- Floor and two end walls of the box that guards the drives of a photoresist pump.
- Datum: middle of the floor's underside, x lengthwise.
- The front and back walls are separate, 355.6 x 146 mm, with their lower corners rounded to R2.4. They close the box along the floor and both ends, and their inner faces lie at y = ±68.65.
- The pump's chassis, 352.2 mm long, drops in between the end walls. Its deck ends flush with them at z = 146.
- Four feet, 10 mm across flats, stand on the floor at x = ±157, y = ±49. They can carry the whole pump, 12.5 kg. The box itself stands flat in the coater's cabinet.
- The motors end at z = 9. Spilt resist, PGMEA or NMP must run out at both ends into the cabinet's drip tray and not reach them.
- 300 a year.

The spill decides the shape: whatever leaks has to leave at the ends, below the motors.

I fold floor and end walls from one strip of 1.2 mm 304, cut by laser. The folds then need no weld, and the only seams are those to the front and back walls. Stainless steel stands the solvents, and it is passivated after welding.

A drain slot 16 mm wide goes through each fold, 6 mm into the floor and 6 mm up the wall. A slot that began above the bend would leave a sill of 1.2 mm, and 353 x 137 x 1.2 gives 58 mL of solvent lying in the box. Cut through the bend, it has no sill. The motors stay 7.8 mm above the floor.

The end walls are 353.2 mm apart inside, which leaves the chassis 0.5 mm at each end. Thin sheet is enough for the floor: each foot presses with about 123 / 4 = 31 N, straight through to the cabinet.

CAD program (CadQuery, mm):

```python
"""Box. Floor and end walls in one strip. A leak runs out at either end, 8 under the motors, into the drip tray of the coater's cabinet."""

import cadquery as cq

BOX_W, BOX_D, BOX_H, BOX_T = 355.6, 139.7, 146, 1.2
DRAIN_W, DRAIN_H = 16, 6  # through each of the floor's folds

x = BOX_W / 2
# section of the sheet: outer face anticlockwise, then back along the inside; the inside radius is BOX_T
part = (
    cq.Workplane("XZ", origin=(0, BOX_D / 2 - BOX_T, 0))
    .moveTo(-x, BOX_H)
    .lineTo(-x, 2 * BOX_T)
    .tangentArcPoint((2 * BOX_T, -2 * BOX_T))
    .lineTo(x - 2 * BOX_T, 0)
    .tangentArcPoint((2 * BOX_T, 2 * BOX_T))
    .lineTo(x, BOX_H)
    .lineTo(x - BOX_T, BOX_H)
    .lineTo(x - BOX_T, 2 * BOX_T)
    .tangentArcPoint((-BOX_T, -BOX_T))
    .lineTo(-x + 2 * BOX_T, BOX_T)
    .tangentArcPoint((-BOX_T, BOX_T))
    .lineTo(-x + BOX_T, BOX_H)
    .close()
    .extrude(BOX_D - 2 * BOX_T)
)

drains = cq.Workplane("XY").rarray(BOX_W, 1, 2, 1).box(2 * DRAIN_H, DRAIN_W, 2 * DRAIN_H)

result = part.cut(drains)
```
